Between a robot's cross slide and its vertical slide sits one part, which also carries the arm for the moving cable. Datum: the centre of the cross slide's carriage, x to the right, z up.

- Behind: the carriage, x ±42.5, z ±26. M5 threads, 12.7 deep, at x ±26, z ±21; holes for 3 mm pins at x 0, z ±21.
- In front: the vertical slide's flat back, 54 wide, z 132 down to -110. M4 threads, 10 deep, at x ±23.5, z 105 and 45; holes for 4 mm pins at x 22, z 90 and -5.
- The cable arm's flange, 64 wide, on the rear face: M4 at x ±12, z 95.
- The tool pushes up with 540 N at most, up to 110 in front of the slide's back.
- The vertical slide is changed without taking this part off.
- 200 a year.

The two slides are screwed on from opposite sides, and that shapes the plate. The carriage's four M5 screws go in from the front, with heads sunk 5.5, so that the vertical slide lies flat over them. That slide's four M4 screws go in from behind. They sit above the carriage, at z 45 and 105, where a key reaches them once the arm is off.

A 12 thick plate of 6061-T6, milled on both faces, leaves 6.5 under the M5 heads and 7.5 under the M4 heads. It is 64 wide and runs from z -28.5 to 116.

The 540 N push gives 540 x 0.11 = 59 N m, which pries the slide's lower part off. About the plate's top edge the lower screws have a lever of 71, so they take at most 59 / 0.071 = 830 N between them. Pressed pins on both faces keep the axes square when a slide is changed.

The part in build123d (millimetres):

```python
"""Z plate. Heights count from the bench the robot stands on: the brief's datum lies at z 475. The rear face is at y 0, and y runs backward."""

import math
from dataclasses import dataclass
from build123d import *

SIDES = (-1, 1)
DOWN = (0, 0, -1)
RIGHT = (1, 0, 0)
BACK = (0, 1, 0)
FRONT = (0, -1, 0)
PITCH = {2.5: 0.45, 3: 0.5, 4: 0.7, 5: 0.8, 6: 1, 8: 1.25}
CLEARANCE = {2.5: 2.9, 3: 3.4, 4: 4.5, 5: 5.5, 6: 6.6}
COUNTERBORE = {2.5: 4.8, 3: 6, 4: 8, 5: 9.5}
LEAD_IN = 0.3
UPRIGHT_Y = 454
HOME = 71
MOUNT_Y = 23.5
TOOL_FACE = 60
TOOL_X = 26
TOOL_Y = 21
Y_FRAME = Plane((-165, UPRIGHT_Y, 475), RIGHT, FRONT).location
Z_X = Y_FRAME.position.X + HOME
PLATE_T, PLATE_HALF, PLATE_BOTTOM, PLATE_TOP = 12, 32, 446.5, 591
PLATE_BACK = UPRIGHT_Y - TOOL_FACE
Z_FRAME = Plane((Z_X, PLATE_BACK - PLATE_T, 607), DOWN, FRONT).location
Z_FIXED = (27, 87)
Z_DOWELS = (42, 137)
DOWEL_Y = 22
ARM_SCREWS = [(-12, 570), (12, 570)]


@dataclass(frozen=True)
class Holes:
    """Like holes: their mouths, the way in, diameter and depth. A tapped or reamed blind hole is drilled deeper than it is finished."""

    at: list
    along: tuple
    d: float
    depth: float
    kind: str = "drilled"  # or tapped, reamed, milled, bored
    through: bool = False
    sink: float = 0
    counterbore: tuple = (0, 0)
    pilot: float = 0  # depth of a tap's core hole, if it isn't the usual one
    draft: float = 0

    @property
    def core(self):
        return {"tapped": round(self.d - PITCH.get(self.d, 0), 2), "reamed": self.d - 0.2}.get(self.kind, self.d)

    @property
    def drilled(self):
        return self.pilot or self.depth + (0 if self.through else {"tapped": 3 * PITCH.get(self.d, 0), "reamed": 1}.get(self.kind, 0))

    def seats(self, below=0):
        """Where a screw's head, or a pin, sits in each hole."""
        return [Plane(Vector(p) + Vector(self.along) * (self.counterbore[1] + below), z_dir=-Vector(self.along)).location for p in self.at]


def tapped(at, along, m, depth, **more):
    return Holes(at, along, m, depth, "tapped", **more)


def reamed(at, along, d, depth, **more):
    return Holes(at, along, d, depth, "reamed", sink=d + 2 * LEAD_IN, **more)


def counterbored(at, along, m, wall, head, **more):
    return Holes(at, along, CLEARANCE[m], wall, through=True, counterbore=(COUNTERBORE[m], head), **more)


def revolved(profile):
    """A round solid about Z from its (radius, z) outline."""
    return Solid.revolve(Face(Wire.make_polygon([(r, 0, z) for r, z in profile])), 360, Axis.Z)


def hole_shapes(holes):
    shapes = []
    for h in holes.values():
        r, (wide, head), slant = h.d / 2, h.counterbore, math.tan(math.radians(h.draft))
        mouth = r + slant * (h.depth - head)
        if head:
            side = [(wide / 2 + slant * head, 0), (wide / 2, -head), (mouth, -head)]
        else:
            side = [(h.sink / 2, 0), (mouth, mouth - h.sink / 2)] if h.sink else [(mouth, 0)]
        side.append((r, -h.depth))
        if h.drilled > h.depth:
            side += [(h.core / 2, -h.depth), (h.core / 2, -h.drilled)]
        point = 0 if h.through or h.kind in ("milled", "bored") else h.core / 2 * math.tan(math.radians(31))
        tool = revolved([(0, 0), *side, (0, -h.drilled - point)])
        shapes += [tool.moved(Plane(p, z_dir=-Vector(h.along)).location) for p in h.at]
    return shapes


def drill(holes):
    """Cuts a table of holes from the piece that is being built."""
    if holes:
        add(hole_shapes(holes), mode=Mode.SUBTRACT)


def on_y(y, points):
    return [(x, y, z) for x, z in points]


def block(x, y, z, mode=Mode.ADD):
    """Adds a block between limits."""
    add(Solid.make_box(x[1] - x[0], y[1] - y[0], z[1] - z[0], Plane((x[0], y[0], z[0]))), mode=mode)


PLATE_HOLES = {
    "slider screws": counterbored([(a * TOOL_X, -PLATE_T, Y_FRAME.position.Z + b * TOOL_Y) for a in SIDES for b in SIDES], BACK, 5, PLATE_T, 5.5),
    "dowels": reamed([(0, 0, Y_FRAME.position.Z + s * TOOL_Y) for s in SIDES], FRONT, 3, 5.5),
    "module screws": counterbored([(s * MOUNT_Y, 0, Z_FRAME.position.Z - x) for x in Z_FIXED for s in SIDES], FRONT, 4, PLATE_T, 4.5),
    "module dowels": reamed([(DOWEL_Y, -PLATE_T, Z_FRAME.position.Z - x) for x in Z_DOWELS], BACK, 4, 6.5),
    "arm screws": tapped(on_y(0, ARM_SCREWS), FRONT, 4, 8, pilot=9.6),
}

with BuildPart() as plate:
    block((-PLATE_HALF, PLATE_HALF), (-PLATE_T, 0), (PLATE_BOTTOM, PLATE_TOP))
    drill(PLATE_HOLES)

result = plate.part
```
